A steel sampling probe, 3.2 mm across with a 5.2 by 4 head, drops into this holder from above. A finger-tight 1/4-28 fitting clamps the head, whose top must lie 9.5 below the holder's top. A guide bush with a 12 mm M5 × 0.5 stud screws in from below.

Axes are the tower's (x right, y back, z up), with the probe raised. The probe's axis is x 54, y 20. The holder bolts to a slider's face at x 30, M3 screws at y 20, z 152 and 162, and reaches out through a column slot 11 wide, whose outer side is x 49. A guide strip outside leaves y 12 to 35.

A 4 mm rod runs vertically at x 44, y 20; its cross pin rests on the holder at z 167, with up to 14 N. A brass latch leans on the neck's front side, y 15, and must be pushed open as the neck rises.

Load: 40 N up the probe. Dilute reagents.

The holder slides past a brass latch and carries a pin, all unlubricated and near reagent. Acetal suits that, and the loads are low.

A neck, 10 wide and 20 high, passes the slot with 0.5 each side. At the slider it sees 40 × 24 / (10 × 20² / 6) = 1.4 MPa. The rod runs through it in a 4.6 hole. The neck's upper front corner is bevelled, 3 by 5, and this ramp swings the latch open on the way up.

Outside the column the body is 44 high, which leaves room for the port above and the bush below on one axis. From the top come the 1/4-28 thread, a 5.5 bore that stops the probe's head at 13.5 deep, and a 3.3 bore right through. The fitting presses on the head, not on the plastic, so the sample touches no acetal. From below comes the M5 × 0.5 thread.

It is milled from plate, with the ports then cut from above and below.

CAD program (CadQuery, mm):

```python
"""Probe block."""

import cadquery as cq

PITCH = {2.5: 0.45, 3: 0.5, 4: 0.7, 5: 0.8, 6: 1}
CLEAR = {2.5: 2.9, 3: 3.4, 4: 4.5, 5: 5.5, 6: 6.6}
RAIL_X = 40
RAIL_H = 10
NECK_W = 10
NECK_H = 20
NECK_CAM = (3, 5)
NECK_CAM_X = RAIL_X + 0.5
ROD_AT = (44, 20)
ROD_D = 4
PROBE_AT, BLOCK_X, BLOCK_Y, BLOCK_Z = (54, 20), (49.5, 60), (12.5, 34.5), (123, 167)
PORT_D = 6.35
PORT_DEPTH = 7
PORT_FLOOR = 9.5
SLEEVE = (5.2, 4)
HUB_PITCH, HUB_RUN_OUT, HUB_BORE = 0.5, 1.5, 3.3  # M5 x 0.5
HUB = (6, 5, 12)


def block(x, y, z):
    return cq.Workplane("XY", origin=(x[0], y[0], z[0])).box(
        x[1] - x[0], y[1] - y[0], z[1] - z[0], centered=False
    )


def tapped(body, plane, places, d, depth):
    """A blind thread, with its core drilled two pitches deeper."""
    return (
        body.copyWorkplane(plane)
        .pushPoints(places).circle(d / 2).cutBlind(depth)
        .pushPoints(places).circle((d - PITCH[d]) / 2).cutBlind(depth + 2 * PITCH[d])
    )


RUNNER_X = RAIL_X - RAIL_H
NECK_AT = [(PROBE_AT[1], BLOCK_Z[1] - NECK_H * k / 4) for k in (1, 3)]

x, y = PROBE_AT
runner_end = cq.Workplane("YZ", origin=(RUNNER_X, 0, 0))
top = cq.Workplane("XY", origin=(0, 0, BLOCK_Z[1]))
bottom = cq.Workplane("XY", origin=(0, 0, BLOCK_Z[0]))

holder = block(BLOCK_X, BLOCK_Y, BLOCK_Z).edges("|Z and >X").chamfer(1)
holder = holder.union(
    block((RUNNER_X, BLOCK_X[0]), (y - NECK_W / 2, y + NECK_W / 2), (BLOCK_Z[1] - NECK_H, BLOCK_Z[1]))
)

# the cam that opens the latch
cam_y = y - NECK_W / 2
cam = (
    cq.Workplane("YZ", origin=(RUNNER_X, 0, 0))
    .polyline([
        (cam_y, BLOCK_Z[1]),
        (cam_y, BLOCK_Z[1] - NECK_CAM[1]),
        (cam_y + NECK_CAM[0], BLOCK_Z[1]),
    ])
    .close()
    .extrude(NECK_CAM_X - RUNNER_X)
)
holder = holder.cut(cam)
holder = tapped(holder, runner_end, NECK_AT, 3, 8)

holder = (
    holder.copyWorkplane(top)
    .pushPoints([PROBE_AT]).circle(PORT_D / 2).cutBlind(-(PORT_DEPTH + 1))
    # the probe drops in from above, and its head stops here
    .pushPoints([PROBE_AT]).circle((PORT_D - 0.85) / 2).cutBlind(-(PORT_FLOOR + SLEEVE[1]))
    .pushPoints([PROBE_AT]).circle(HUB_BORE / 2).cutBlind(-(BLOCK_Z[1] - BLOCK_Z[0]))
    .pushPoints([ROD_AT]).circle((ROD_D + 0.6) / 2).cutBlind(-NECK_H)
)
holder = (
    holder.copyWorkplane(bottom)
    .pushPoints([PROBE_AT]).circle(CLEAR[5] / 2).cutBlind(HUB_RUN_OUT)
    .pushPoints([PROBE_AT]).circle(5 / 2).cutBlind(HUB[2] + 1.5)
    .pushPoints([PROBE_AT]).circle((5 - HUB_PITCH) / 2).cutBlind(HUB[2] + 3)
)

result = holder
```
